The oil pump of a diesel engine draws 20 l/min through a bell-shaped steel strainer near the floor of the sump, and this screen closes the bell's mouth against loose bits that could jam the pump; finer dirt is left to a filter behind the pump. Measured from the bell's lower rim, a recess of 69 mm diameter goes 2 mm up to a flat shoulder, inside which the opening is 62 mm, and the sump's floor lies 12 mm below the rim. The suction pipe above has a bore of 13 mm, the screen stays in hot oil for the engine's life and cannot be reached without taking off the sump, and we make 200 sets a year.

A screen that nobody can reach must not shed wires or clog early. So it is a slotted disc of 1 mm DC01 instead of woven mesh, and the laser cuts disc and slots in one go.

The disc is 68.7 mm across, which drops into the 69 mm recess. Its rim lies on the shoulder over a width of about 3.3 mm, where it is brazed to the bell.

There are 38 slots, 1.2 mm wide and 3 mm apart. Together they open about 1,100 mm², eight times the pipe's 133 mm². The oil passes them at 333,000 / 1,100 = 300 mm/s, and much of the screen can clog before it becomes narrower than the pipe.

A 3 mm rib across the middle halves the slots. Without it the 1.8 mm strips between them would span some 60 mm; now the longest spans about 30.

CAD program (CadQuery, mm):

```python
"""Strainer screen. z = 0 is the top of the bell, 16 above its lower rim."""

from math import sqrt
import cadquery as cq

STRAINER_D = 72
STRAINER_H = 16

r = STRAINER_D / 2
screen = cq.Workplane("XY", origin=(0, 0, 1 - STRAINER_H)).circle((STRAINER_D - 3.3) / 2)
for y in range(-27, 28, 3):
    end = sqrt((r - 5) ** 2 - y**2)
    for side in (-1, 1):
        screen = screen.moveTo(side * (1.5 + end) / 2, y).rect(end - 1.5, 1.2)
screen = screen.extrude(1)

result = screen
```
